Beside the column of a large boring machine, this post stands between a 20 mm foot plate and a 20 mm head plate, 5,580 mm apart, and guides an operator's cabin. On its outer face it carries a steel guide bar, 5,400 mm long with a foot 40 mm wide, starting 30 mm above the lower plate, and next to it the edge of a cover strip; thin side panels and a 120 mm square lintel join its rear face, and a drag chain's end its inner face 3,045 mm up, below a cable tray. The cabin's shoes, 116 mm wide and with 0.2 mm of play on the bar, pull outward at one point and push inward 2.0 m below with 6.2 kN each (31 kN of lift x 0.8 m / 2.0 m, shared by two posts), the lower one starting 0.39 m above the foot and climbing 2.4 m; 12 posts are needed a year.

A post 5.6 m long has to stay straight under a moving couple and offer flat faces to six neighbours. Rectangular hollow section comes close as bought: it is sawn, drilled and tapped, and needs no machined faces. But it isn't straight enough for the guide bar. EN 10219-2 allows a bow of 0.15% of the length, 8 mm here, and a twist of 2 mm plus 0.5 mm per metre, 4.8 mm here. Two posts that bow or twist differently can jam shoes with 0.2 mm of play. So each tube must be pressed straight to 1 mm before it is drilled, its five M12 holes drilled on one straight line, and the bar shimmed at its screws, under one edge where the tube is twisted, until it is straight and free of twist.

I chose 120 x 180 x 12 mm. The couple gives 6.2 x 2.0 / 5.58 = 2.2 kN at each end. With the cabin down, the upper shoe is 3.2 m below the head, so the bending moment is 7.1 kN m. On a section modulus of 220 cm3 that is 32 N/mm2, low for S235. Taken as hinged at both ends, the post bows out by 6 mm at that shoe. Both posts bow alike under the load, so the cabin leans by 2.4 mm per metre and its shoes stay free.

The 180 mm side faces the cabin, because guide bar, shoes and cover strip need room next to each other there. The bar's five M12 holes lie 27 mm behind the middle of that face.

The 12 mm wall gives an M12 screw a thread as long as its diameter. That matters in a closed tube, where nobody can hold a nut. The panels and the strip use M6 threads in the same wall, the drag chain two M8.

The part in build123d (millimetres):

```python
"""Front upright."""

import math
from typing import NamedTuple
from build123d import *

X, Y, Z = Vector(1, 0, 0), Vector(0, 1, 0), Vector(0, 0, 1)
ADD = Mode.ADD
CUT = Mode.SUBTRACT
HERE = Location()


def frame(origin, z_dir, x_dir=None):
    """The place whose z axis is z_dir."""
    return Plane(origin, x_dir or (Y if abs(z_dir.X) > 0.9 else X), z_dir).location


def spread(first, last, count):
    return [first + (last - first) * k / (count - 1) for k in range(count)]


def grid(xs, ys, zs):
    """Every point with one of the xs, ys and zs; each may be a single number."""
    xs, ys, zs = (v if isinstance(v, (list, tuple)) else [v] for v in (xs, ys, zs))
    return [(x, y, z) for x in xs for y in ys for z in zs]


def about(middle, size):
    return middle - size / 2, middle + size / 2


class Bolts(NamedTuple):
    """A pattern of like screws. seats: where the heads bear; out: the way they come out; grip: the thickness clamped."""

    d: int
    length: int
    grip: float
    out: Vector
    seats: list
    kind: str = "Screw"
    reach: float = 20  # how far it comes along its axis before it enters its hole
    aside: float | list = 0  # further moves, from there outward; a number: that far away from the pattern's middle

    def at(self, place):
        seats = [(place * Pos(seat)).position for seat in self.seats]
        return self._replace(out=(place * Pos(self.out)).position - place.position, seats=seats)

    def clear(self, sink=0):
        """Cuts the clearance holes, with counterbores sink deep."""
        steps = [(CLEARANCE[self.d], -self.out, self.grip)] + [(HEAD[self.d] + 2, self.out, sink)] * (sink > 0)
        add([Solid.make_cylinder(d / 2, length, Plane(frame(seat, way))) for d, way, length in steps for seat in self.seats], mode=CUT)

    def holes(self, depth=None):
        """Diameter, mouths, way and depth of the tapped holes in the piece underneath."""
        return self.d, [Vector(seat) - self.out * self.grip for seat in self.seats], -self.out, depth or self.length - self.grip + self.d / 2

    def tap(self, depth=None):
        rods(*self.holes(depth), CUT)

    def threads(self, depth=None):
        """The tapped holes as a bought unit lists them."""
        reach = self.grip + depth if depth else self.length + self.d / 2
        ends = [(Vector(seat) - self.out * self.grip, Vector(seat) - self.out * reach) for seat in self.seats]
        return [thread(False, self.d, PITCH[self.d], mouth, floor) for mouth, floor in ends]


def sheet_screws(out, seats, grip=2):
    return Bolts(6, 12, grip, out, seats, "Button screw")


def thread(male, d, pitch, start, end):
    return {"male": male, "d": d, "pitch": pitch, "from": list(start), "to": list(end)}


CLEARANCE = {5: 5.5, 6: 6.6, 8: 9, 10: 11, 12: 13.5, 16: 17.5, 20: 22, 24: 26, 30: 33}
HEAD = {5: 8.5, 6: 10, 8: 13, 10: 16, 12: 18, 16: 24, 20: 30, 24: 36, 30: 45}
PITCH = {5: 0.8, 6: 1, 8: 1.25, 10: 1.5, 12: 1.75, 16: 2, 20: 2.5, 24: 3, 30: 3.5}
FLOOR = 1000  # hall floor above the pit's floor
SPINDLE_Z = FLOOR + 1755
Y_RANGE = (-1100, 2400)
SLIDE_TOP = 1100
COLUMN_TOP = FLOOR + 5720
SIDE_X = 560
UPRIGHT, UPRIGHT_PLATE_T, GUIDE_DEPTH = (120, 180, 12), 20, 58
UPRIGHT_Y = (GUIDE_DEPTH + UPRIGHT[1] / 2, 1150)
UPRIGHTS = [Pos(SIDE_X - UPRIGHT[0] / 2, y, SLIDE_TOP) * Rot(0, 0, angle) for y, angle in zip(UPRIGHT_Y, (0, 180))]
UPRIGHT_L = COLUMN_TOP - SLIDE_TOP - 2 * UPRIGHT_PLATE_T
SIDE_OPENING = (UPRIGHT_Y[0] + UPRIGHT[1] / 2, UPRIGHT_Y[1] - UPRIGHT[1] / 2)
SIDE_PANEL_Z = 1140
SIDE_PANEL_PITCH = 984
SIDE_PANELS = {"Side panel": SIDE_PANEL_PITCH - 3, "Top side panel": 515}
GUIDE_LEVELS = (1500, 3900, 6300)
CORNER_SCREWS = sheet_screws(X, grid(SIDE_X + 2, 92, GUIDE_LEVELS))
HEADSTOCK_Z = (-390, 790)
Y_CHAIN, Y_CHAIN_RUNS = (114, 110, 300), (Y_RANGE[1] / 2 + 50, 50 - Y_RANGE[0] / 2)  # hangs between the front upright and the headstock
Y_CHAIN_AT = frame((SIDE_X - UPRIGHT[0] - Y_CHAIN[0] / 2, 100, SPINDLE_Z + HEADSTOCK_Z[1] - Y_CHAIN_RUNS[1]), Y, Z)
Y_CHAIN_BOLTS = Bolts(8, 25, 15, -Y, grid(Y_CHAIN_RUNS[0] - 30, Y_CHAIN[0] / 2 - 15, (30, 80)), reach=Y_CHAIN[0])
GUIDE_BARS = [Pos(SIDE_X, y, 1150) for y in (175, UPRIGHT_Y[1])]
GUIDE_BAR_L = 5400
GUIDE_BAR_BOLTS = Bolts(12, 40, 22, X, grid(22, 0, spread(150, GUIDE_BAR_L - 150, 5)))


def rods(d, starts, way, length, mode=ADD):
    """A cylinder from each start."""
    with Locations(*[frame(start, way) for start in starts]):
        Cylinder(d / 2, length, align=(Align.CENTER, Align.CENTER, Align.MIN), mode=mode)


def outline(corners):
    """A face from corners (u, v) or (u, v, radius)."""
    points, edges, ends = [Vector(c[0], c[1]) for c in corners], [], []
    for k, (point, corner) in enumerate(zip(points, corners)):
        radius = corner[2] if len(corner) > 2 else 0
        back, on = (points[k - 1] - point).normalized(), (points[(k + 1) % len(points)] - point).normalized()
        half = math.radians(back.get_angle(on)) / 2
        reach = radius / math.tan(half)
        ends.append((point + back * reach, point + on * reach))
        if radius:
            edges.append(Edge.make_three_point_arc(ends[-1][0], point + (back + on).normalized() * (radius / math.sin(half) - radius), ends[-1][1]))
    edges += [Edge.make_line(ends[k - 1][1], ends[k][0]) for k in range(len(ends)) if (ends[k - 1][1] - ends[k][0]).length > 1e-6]
    return Face(Wire(edges))


def prisms(axis, sections, span, mode=ADD):
    """Outlines drawn out along an axis; their corners are (y, z), (x, z) or (x, y)."""
    plane, way = {"x": (Plane.YZ, X), "y": (Plane.XZ, Y), "z": (Plane.XY, Z)}[axis]
    extrude([Pos(way * min(span)) * (plane * outline(corners)) for corners in sections], abs(span[1] - span[0]), dir=way, mode=mode)


def prism(axis, corners, span, mode=ADD):
    prisms(axis, [corners], span, mode)


def rounded(u, v, radius):
    """Corners of a rectangle between the limits u and v."""
    return [(u[0], v[0], radius), (u[1], v[0], radius), (u[1], v[1], radius), (u[0], v[1], radius)]


def box_tube(width, height, wall, length):
    """Rectangular hollow section along z, from z = 0."""
    prism("z", rounded(about(0, width), about(0, height), 2 * wall), (0, length))
    prism("z", rounded(about(0, width - 2 * wall), about(0, height - 2 * wall), wall), (0, length), CUT)


def sawn_tube(section, length, place=HERE, tapped=(), cleared=(), sunk=()):
    """A length of hollow section with the holes of the patterns that meet it in its place; sunk screws pass one wall and clamp the other."""
    with BuildPart() as tube:
        box_tube(*section, length)
        for bolts in tapped:
            bolts.at(place.inverse()).tap()
        for bolts in cleared:
            bolts.at(place.inverse()).clear()
        for bolts in sunk:
            bolts.at(place.inverse()).clear(max(section))
    return tube.part


def side_panel_places():
    return [("Side panel" if k < 5 else "Top side panel", Pos(0, 0, SIDE_PANEL_Z + k * SIDE_PANEL_PITCH)) for k in range(6)]


def side_panel_screws(name):
    return [sheet_screws(Y * way, [(SIDE_X - 75, y + 2 * way, SIDE_PANELS[name] / 2)]) for y, way in zip(SIDE_OPENING, (1, -1))]


def upright(k, *tapped):
    panels = [side_panel_screws(name)[k].at(place) for name, place in side_panel_places()]
    return sawn_tube(UPRIGHT, UPRIGHT_L, UPRIGHTS[k] * Pos(0, 0, UPRIGHT_PLATE_T), [*panels, GUIDE_BAR_BOLTS.at(GUIDE_BARS[k]), *tapped])


result = upright(0, CORNER_SCREWS, Y_CHAIN_BOLTS.at(Y_CHAIN_AT))
```
